One person lifts the pump head, at most 12 kg, by two handles, one near each end of its top plate. Allow 100 N upward on each. Measure from the middle of the handle's two feet, on the plate's top face, with x pointing outward. The plate is 6 mm thick and has a 4.5 mm hole for each foot, 99 mm apart and open from below. A pump stands with its axis at x = -43 mm. Its clamp ring is 96 mm across and reaches 20 mm up; the tower on it is 70 mm across up to 47 mm, and 65 mm above that. Gloved fingers have to hook under the grip. The cabinet leaves 27 mm outward of the feet. Solvents may drip on it. We need 600 a year.

A bent rod gives a grip and two feet in one piece, with no joints to trap resist. I chose 8 mm 304. Taken as a beam resting on its legs, the grip sees 100 N x 99 mm / 4 / 50 mm³ = 49 MPa, well below yield.

The legs rise straight for 31 mm and then lean 20° outward. This moves the grip 5.8 mm away from the tower and leaves about 10 mm between them; upright legs would leave 4 mm. The underside of the grip is 45 mm above the plate and 25 mm above the clamp ring, so fingers pass beneath it. Between the legs there are 91 mm for the hand.

All four bends have the same 11 mm centre-line radius, so one former makes them. Each foot is tapped M4, 10 mm deep, for a screw from below. It carries about 50 N, and no screw head shows on top.

The model, in OpenSCAD:

```openscad
// Handle.

$fn = 96;

HANDLE_SPAN = 99;
HANDLE_D = 8;
HANDLE_LEG = 31;
HANDLE_R = 11;
HANDLE_LEAN = 20;
HANDLE_SLANT = 4;
HANDLE_TAP = 10;
HANDLE_TAP_D = 4;
HANDLE_PITCH = 0.7;  // M4 coarse
eps = 0.01;

// A blind hole with its point, down from the origin.
module drilled(d, depth) {
    rotate_extrude()
        polygon([
            [0, -depth - d / 2 / tan(59)],
            [d / 2, -depth],
            [d / 2, eps],
            [0, eps]
        ]);
}

module tapped(d, depth, pitch) {
    translate([0, 0, -depth])
        cylinder(d = d, h = depth + eps);
    drilled(d - pitch, depth + 2 * pitch);
}

// A straight length of the bar, up from the origin, run into its neighbours.
module bar(length) {
    translate([0, 0, -eps])
        cylinder(d = HANDLE_D, h = length + 2 * eps);
}

// A bend that starts up from the origin and turns towards +x;
// the children continue from its end.
module bend(angle) {
    translate([HANDLE_R, 0, 0]) {
        rotate([90, 0, 180])
            rotate_extrude(angle = angle)
                translate([HANDLE_R, 0])
                    circle(d = HANDLE_D);
        rotate([0, angle, 0])
            translate([-HANDLE_R, 0, 0])
                children();
    }
}

// One leg and its half of the grip.
module half() {
    translate([0, -HANDLE_SPAN / 2, 0]) {
        cylinder(d = HANDLE_D, h = HANDLE_LEG + eps);
        translate([0, 0, HANDLE_LEG])
            bend(HANDLE_LEAN) {
                union() {
                    bar(HANDLE_SLANT);
                    translate([0, 0, HANDLE_SLANT])
                        rotate([0, 0, 90])
                            bend(90)
                                bar(HANDLE_SPAN / 2 - HANDLE_R);
                }
            }
    }
}

difference() {
    union() {
        half();
        mirror([0, 1, 0]) half();
    }
    for (y = [-HANDLE_SPAN / 2, HANDLE_SPAN / 2])
        translate([0, y, 0])
            rotate([180, 0, 0])
                tapped(HANDLE_TAP_D, HANDLE_TAP, HANDLE_PITCH);
}
```
